Moving an 8 x 5 mm V-belt by hand between two pairs of grooves changes a coil winder from strong to fast, and this part is the spindle's half of that drive. It sits on a 12 mm shaft end with a 4 x 4 x 16 mm key; measured outward from the shaft's shoulder, the shaft is 18.5 mm long, the key's middle is at 10 mm, a fixed cap lies 1.5 mm behind, and the motor's grooves are centred at 5.5 mm (48 mm datum diameter) and 17 mm (37 mm). The motor stands about 156 mm from the spindle, axis to axis, and slides on its base, 8 mm forward to free the belt and 16 mm back to tension it. The motor gives 1.2 N m at 3,030 rpm and twice that torque when starting, the belt passes 95%, and the spindle needs 1.5 N m at 1,800 rpm in one range and 2,700 rpm in the other; 2,000 a year, running open to dust.

The two ranges set the diameters.

- Against the motor's 37 mm, torque asks for at least 49 mm and speed allows at most 62. I take a 56 mm datum: 1.2 x 56 / 37 x 0.95 = 1.7 N m, at 2,000 rpm.
- Against 48 mm I take 48 mm, which gives about 3,000 rpm.
- The datum sums, 93 and 96 mm, differ by only about 4 mm of belt length. One belt serves both ranges, provided the motor is slid about 2 mm at each change to set the tension again: forward for the 48 mm pair, back for the other.

With the belt's back 0.5 mm proud, the rims are 60 and 52 mm across. The 34 degree grooves are 8 mm deep and leave 3.5 mm under the belt, so it wedges on its flanks.

An M4 set screw presses on the key from the floor of the inner groove, so no separate hub is needed. About 10 mm of metal remains between keyway and groove, enough for cast iron. Bore and grooves are turned in one chucking, so they run true; the outer face is dished 2 mm.

The part in build123d (millimetres):

```python
"""Spindle pulley."""

from math import radians, tan
from build123d import *

UP = (Align.CENTER, Align.CENTER, Align.MIN)
DOWN = (Align.CENTER, Align.CENTER, Align.MAX)
NOSE_D = 12
LAND_Y = 76
BELT_W = 8
GROOVE_ANGLE = 34
GROOVE_DEPTH = 8.5
SPINDLE_PROUD = 0.5
PULLEY_Y, STEP_Y, GROOVE_Y = -LAND_Y, -87, (-81.5, -93)
SPINDLE_STEPS = (52, 60)
SPINDLE_PULLEY_L = 25
DISH_D, DISH_DEPTH, RIM_R = 51, 2, 2
KEYS = {12: (4, 2.5, 1.8), 16: (5, 3, 2.3)}  # DIN 6885: width, depth in shaft, depth in hub


def section(*points):
    """A half section (radius, z) to revolve about z."""
    with BuildSketch(Plane.XZ) as half:
        Polygon(*points, align=None)
    return half.sketch


def belt_half_width(depth):
    """Half the width of the belt, and of its groove, at a depth below the belt's back."""
    return BELT_W / 2 - depth * tan(radians(GROOVE_ANGLE / 2))


def pulley_body(steps, proud, length, bore, edge):
    """Two grooved steps, a keyed H7 bore, and an M4 set screw in the floor of the inner groove."""
    width, _, depth = KEYS[bore]
    mouth, floor = belt_half_width(proud), belt_half_width(GROOVE_DEPTH)
    with BuildPart() as pulley:
        Cylinder(steps[0] / 2, PULLEY_Y - STEP_Y, align=UP)
        with Locations((0, 0, length)):
            Cylinder(steps[1] / 2, length - PULLEY_Y + STEP_Y, align=DOWN)
        fillet(pulley.edges().sort_by(Axis.Z)[-1], edge)
        chamfer(pulley.edges().sort_by(Axis.Z)[0], 0.5)
        for d, y in zip(steps, GROOVE_Y):
            rim, root, z = d / 2, d / 2 + proud - GROOVE_DEPTH, PULLEY_Y - y
            revolve(section((rim, z - mouth), (rim, z + mouth), (root, z + floor), (root, z - floor)), Axis.Z, mode=Mode.SUBTRACT)
        with BuildSketch():
            Circle(bore / 2)
            Rectangle(bore / 2 + depth, width, align=(Align.MIN, Align.CENTER))
        extrude(amount=length, mode=Mode.SUBTRACT)
        with Locations(Pos(0, 0, PULLEY_Y - GROOVE_Y[0]) * Rot(0, 90, 0)):
            Cylinder(4 / 2, steps[0], align=UP, mode=Mode.SUBTRACT)
    return pulley.part


with BuildPart() as pulley:
    add(pulley_body(SPINDLE_STEPS, SPINDLE_PROUD, SPINDLE_PULLEY_L, NOSE_D, RIM_R))
    with Locations((0, 0, SPINDLE_PULLEY_L)):
        Cone(DISH_D / 2 - DISH_DEPTH, DISH_D / 2, DISH_DEPTH, align=DOWN, mode=Mode.SUBTRACT)
    fillet([e for e in pulley.edges(Select.LAST).filter_by(GeomType.CIRCLE) if e.radius > NOSE_D], RIM_R)

result = pulley.part
```
